- Covers the belt and rail that move a vial rack, against drips and fingers.
- Datum: floor plate z = 0; x and y from the front left corner of the well in the deck.
- Stand: top at z 52.8, x 4 to 59, y 196 to 323, with M4 threads at (48, 203) and (32, 316).
- On the stand: a rinse block, x 13 to 43, y 211 to 249, 22 mm high; and a flat bar from x 44 to the right, y 220 to 249. Both stay in place when this part is lifted off.
- The rack's carrier slides beneath from the right: its top at z 40, from x 49, with screw heads to z 41.7.
- Room: x 0 to 75, y 0 to 448. Tubes leave at the rear.
- Deck, in front and on the left: top at z 40. A beam crosses above the rear, y 341 to 443, its underside at z 101.6.
- In the right edge: an M3 x 4 screw at y 79, z 46.8.
- All this stands under a hood, whose flap cuts the drives when it is open.
- A hand may lean on it.
- Solvent splashes. 200 a year.

A long cover with three folded sides is a sheet job: steel 1.21 mm thick, laser-cut, folded and powder coated. It lifts off after two M4 screws, for access to the belt.

The top is 61 x 445 mm and lies on the stand, which supports only the middle 127 mm. About 194 mm hangs out in front. The left wall therefore runs right down to the floor plate and carries the cover along its whole length.

The right side has to stay open for the carrier. Beside the carrier a finger can still reach the belt; only the flap's switch guards against that. A 12 mm lip stiffens that edge and ends at z 42, just above the carrier's screw heads. It also holds one press-in M3 nut.

A notch from x 12 to the right edge, y 210 to 250, clears rinse block and bar by about 1 mm, so the cover comes off without disturbing them. It cuts the lip in two. The front is closed by a fold as deep as the left wall; the rear stays open for the tubes.

The front fold runs down to the floor plate, 54 mm deep, so that the front right corner bears a hand. If it ended at z 25, the right edge would hang 194 mm out from the stand. With 30 mm of the top, the lip has I = 477 mm⁴: 100 N at the corner would give 400 MPa, where mild sheet steel yields at 280 at most, and 2.4 mm of sag, where the carrier is 2 mm below. On the deep fold the edge rests at both ends, and 100 N in its middle give 100 MPa and 0.15 mm, half the gap over the carrier's screw heads. Behind the stand, the beam keeps hands off.

The model, in FreeCAD:

```python
"""Channel cover, in the machine's coordinates: the brief's datum lies at x -270, y -208, z 95."""

import math
import FreeCAD as App
import Part
from FreeCAD import Vector

UP = Vector(0, 0, 1)
LEFT = Vector(-1, 0, 0)
RIGHT = Vector(1, 0, 0)
FORE = Vector(0, -1, 0)
SKIN = 1.21
BEND_R = 1.6
CLEAR = {3: 3.4, 4: 4.5, 6: 6.6}
CLINCH_HOLE = {3: 4.2, 4: 5.4}
SEAM = 0.3
CHASSIS = 95  # top of the floor plate
COVER_X, COVER_Y, COVER_Z, COVER_SCREWS = (-269, -208), (-206, 239), 149, [(-222, -5), (-238, 108)]
COVER_LIP, LIP_SCREW = 12, (-129, 141.8)  # y, z on the right


def rectangle(x0, x1, y0, y1):
    return [(x0, y0), (x1, y0), (x1, y1), (x0, y1)]


def holes(points, way, d, depth):
    """Holes into the face that looks along way."""
    return [Part.makeCylinder(d / 2, depth, p, way * -1) for p in points]


def up(points, z):
    return [Vector(x, y, z) for x, y in points]


def facing(points, y):
    return [Vector(x, y, z) for x, z in points]


def beside(points, x):
    return [Vector(x, y, z) for y, z in points]


def wall(corners, outward, t):
    """A flat of a sheet piece, by the corners of its outer face."""
    return Part.Face(Part.makePolygon(corners + corners[:1])).extrude(outward * -t)


def bend(a, b, outward, onward, t, angle=90):
    """The bend that leaves a flat at its edge a to b, toward onward, and turns away from outward."""
    a, b = Vector(*a), Vector(*b)
    edge = Part.Face(Part.makePolygon([a, b, b - outward * t, a - outward * t, a]))
    return edge.revolve(a - outward * (BEND_R + t), outward.cross(onward), angle)


def setback(t, angle=90):
    """From the outside corner of a bend to its start."""
    return (BEND_R + t) * math.tan(math.radians(angle / 2))


t, r = SKIN, setback(SKIN)
(x0, x1), (y0, y1), notch = COVER_X, COVER_Y, (-258, 2, 42)

sheet = [
    wall(up([(x0 + r, y0 + r), (x1 - r, y0 + r), (x1 - r, notch[1]), (notch[0], notch[1]), (notch[0], notch[2]), (x1 - r, notch[2]), (x1 - r, y1), (x0 + r, y1)], COVER_Z), UP, t),
    bend((x0 + r, y0 + r + 1, COVER_Z), (x0 + r, y1, COVER_Z), UP, LEFT, t),
    wall(beside(rectangle(y0 + t + SEAM, y1, CHASSIS, COVER_Z - r), x0), LEFT, t),
]
for a, b in ((y0 + r + 1, notch[1]), (notch[2], y1)):
    sheet.append(bend((x1 - r, a, COVER_Z), (x1 - r, b, COVER_Z), UP, RIGHT, t))
    sheet.append(wall(beside(rectangle(a, b, COVER_Z - COVER_LIP, COVER_Z - r), x1), RIGHT, t))
drilled = holes(beside([LIP_SCREW], x1), RIGHT, CLINCH_HOLE[3], t)
sheet.append(bend((x0 + r + 1, y0 + r, COVER_Z), (x1 - r - 1, y0 + r, COVER_Z), UP, FORE, t))
sheet.append(wall(facing(rectangle(x0 + t, x1 - t, CHASSIS, COVER_Z - r), y0), FORE, t))  # stands on the floor plate and carries the front right corner
drilled += holes(up(COVER_SCREWS, COVER_Z), UP, CLEAR[4], t)

cover = sheet[0].multiFuse(sheet[1:]).removeSplitter()
for hole in drilled:
    cover = cover.cut(hole)

result = cover
Part.show(result)
```
